- Datum: the output face of a hollow robot joint drive. All distances run back from it.
- Job: carries the motor's rotor and turns the reducer's wave generator, while a cable tube, Ø15, passes through its middle without touching.
- Bearings 6804, 20 mm bore: from 3 to 10 and from 26 to 33.
- Wave generator: bore 19.96, between the bearings.
- Housing web: bore 29, from 33 to 34.5.
- Rotor: magnet ring of 40 mm bore, from 40.5 to 50.5, with 0.5 mm air gap.
- Encoder magnet: 40 mm bore, from 53 to 54.5. A circuit board follows at 56.5.
- Second encoder magnet, fixed on the cable tube: Ø27, also from 53 to 54.5. The shaft turns round it without touching.
- Duty: 5,500 rpm, 2 N m peak, reversing constantly.
- 120,000 a year.

The shaft reverses all day, so low inertia matters more than strength. I turn it from 7075-T6 bar: everything on it is round, and the seats must run true to keep the 0.5 mm air gap.

The front part is a tube, 20 mm outside for the bearings and 17 inside. That leaves 1 mm all round the cable tube. Its torsion modulus is about 750 mm³, so 2 N m gives under 3 MPa. The fits set the wall, not the load.

The bearing seats are 20.006 mm. The wave generator is pressed on between the bearings and spaces them, and a shoulder of 22.6 mm stops the rear one.

Behind the housing's web a thin disc leads out to a rim of about 2 mm wall, hollow behind to save inertia. The hollow is 36 mm across, so it also clears the cable tube's Ø27 magnet by 4.5 mm all round. The rim is 39.97 mm across, which leaves 0.03 mm for adhesive under rotor and encoder magnet. A Ø42 collar stops the rotor. The rim ends at 54.5, 2 mm before the board.

The model, in CadQuery:

```python
"""Large rotor shaft."""

import cadquery as cq

LEAD_IN = 0.4
SLIP = 0.03
BEARING_SEAT = 0.006

# One size of the hollow rotary drive. Its output face is z = 0 and its motor lies toward -z
gear = 33  # output face to the circular spline's back
stack = 10
winding = 5
rotor_bore = 40
shaft_d = 20  # bearing 6804
shaft_bore = 17

WEB = 1.5
BUSH = 3

stack_z = -gear - WEB - 1 - winding
board_z = stack_z - stack - winding - 1

d, seat, end = shaft_d + BEARING_SEAT, rotor_bore - SLIP, board_z + 2

result = (
    cq.Workplane("XZ")
    .polyline([
        (shaft_bore / 2, -BUSH),
        (d / 2 - LEAD_IN, -BUSH),
        (d / 2, -BUSH - LEAD_IN),
        (d / 2, -gear),
        (shaft_d / 2 + 1.3, -gear),
        (shaft_d / 2 + 1.3, stack_z + 1.5),
        (rotor_bore / 2 + 1, stack_z + 1.5),
        (rotor_bore / 2 + 1, stack_z),
        (seat / 2, stack_z),
        (seat / 2, end + LEAD_IN),
        (seat / 2 - LEAD_IN, end),
        (rotor_bore / 2 - 2, end),
        (rotor_bore / 2 - 2, stack_z - 1),
        (shaft_bore / 2, stack_z - 1),
    ])
    .close()
    .revolve(360, (0, 0, 0), (0, 1, 0))
)
```
